The shoe of a leg brace has a layered sole. Six screws come up through it from below into a steel plate, and their heads need covering. This layer lies between the midsole, which the washers rest on, and the outsole.

Coordinates are x forward-negative from below the ankle axis, and z to either side.
- Screws at (10, ±16), (−45, ±17) and (−102, ±11) mm: washers 12 mm across and 1 mm thick, with button heads 2.2 mm high on them.
- Both neighbours belong to one sole, whose top face lies 8 mm above the midsole's underside. Seen from above, that face's outline is a smooth curve through x and half width: (39, 0), (32, 27), (13, 47), (−18, 48), (−70, 45), (−130, 48), (−180, 46), (−219, 31), (−238, 0). The sole's edges stand square to its curve, so the toe's tip lies at x = −241.6 on the midsole's underside and at −243.4 on the outsole's top.
- The midsole's underside is flat back from x = −121. Forward of that it curves up at 138 mm radius to a slope of 27°.
- It should soften each step. 100 a year.

Washer and head together stand 3.2 mm below the midsole. A 4 mm layer takes them in and leaves 0.8 mm before the outsole, which the heads reach only once the foam has given by a fifth.

Foam does this and softens the step. It is cut flat from sheet and takes the toe's curve when it is glued between its neighbours, so it needs no forming tool.

Six through holes of 13 mm leave 0.5 mm round each washer. That covers the scatter of screws and gluing, yet keeps almost the whole area as cushion. The edge follows the neighbours' edges, so that the sole's side is even. In place the layer is 282 mm long and 99 mm wide. The flat blank is that shape unrolled along the toe's curve, 291 mm long.

The model, in build123d:

```python
"""Cushion. Takes the washers and heads of the steel plate's screws.

y points up from the ankle axis, so the layer's flat top lies at y = -83.
"""

import math
from functools import cache
from build123d import *

STIRRUP_T = 4
SOLE_Y, TOE_ROLL_X, TOE_ROLL, TOE_SPRING = -75, -152, 130, 27
WELT_T = STIRRUP_T
MIDSOLE_T = 4
CUSHION_T = 4
OUTSOLE_T = 4
SOLE_SCREWS = [(x, side * z) for x, z in ((10, 16), (-45, 17), (-102, 11)) for side in (-1, 1)]
SOLE_WASHER = (4.3, 12, 1)
SOLE_EDGE = [(39, 0), (32, 27), (13, 47), (-18, 48), (-70, 45), (-130, 48), (-180, 46), (-219, 31), (-238, 0)]  # x, half width


def folded_skin(points, radius, plane, reach=200):
    """The faces of a sheet that is folded along a line of points in a plane; a positive thickness lies to the line's left."""
    with BuildLine() as path:
        if len(points) > 2:
            FilletPolyline(*points, radius=radius)
        else:
            Line(*points)
    start = Pos(-plane.z_dir * reach) * plane.location
    return Shell([Face.extrude(start * edge, plane.z_dir * 2 * reach) for edge in path.edges()])


def sheet_of(skin, thickness, keep, *cuts):
    """The sheet that lies on a skin, inside keep and outside cuts, with its edges square to it."""
    faces = []
    for face in skin.faces():
        inside = face.intersect(keep)
        for part in inside.faces() if inside else []:
            faces += part.cut(*cuts).faces() if cuts else [part]
    return Solid.thicken(Shell(faces), thickness)


def through(outline, plane=Plane.XY, reach=400):
    """An outline in a plane, carried far to both sides of it."""
    return Solid.extrude(plane.offset(-reach) * outline.face(), plane.z_dir * 2 * reach)


def polar(radius, degrees):
    return radius * math.cos(math.radians(degrees)), radius * math.sin(math.radians(degrees))


TOP_VIEW = Plane((0, 0, 0), x_dir=(1, 0, 0), z_dir=(0, -1, 0))  # its points are (x, z)


def sole_skin(under):
    corner = TOE_ROLL_X - under * math.tan(math.radians(TOE_SPRING / 2)), SOLE_Y - under
    toe = Vector(corner) + Vector(polar(160, 180 - TOE_SPRING))
    return folded_skin([(toe.X, toe.Y), corner, (80, SOLE_Y - under)], TOE_ROLL + under, Plane.XY)


def footprint(edge):
    with BuildSketch() as plan:
        with BuildLine():
            Spline(*edge, *[(x, -z) for x, z in edge[-2:0:-1]], periodic=True)
        make_face()
    return through(plan.face(), TOP_VIEW)


@cache
def whole_sole():
    return sheet_of(sole_skin(0), -WELT_T - MIDSOLE_T - CUSHION_T - OUTSOLE_T, footprint(SOLE_EDGE))


under = WELT_T + MIDSOLE_T
thickness = CUSHION_T
opening = Circle(SOLE_WASHER[1] / 2 + 0.5)
places = SOLE_SCREWS

with BuildPart() as layer:
    add(whole_sole())
    add(Solid.thicken(sole_skin(under), -thickness), mode=Mode.INTERSECT)
    if opening:
        with BuildSketch(TOP_VIEW):
            with Locations(*places):
                add(opening)
        extrude(amount=200, mode=Mode.SUBTRACT)

result = layer.part
```
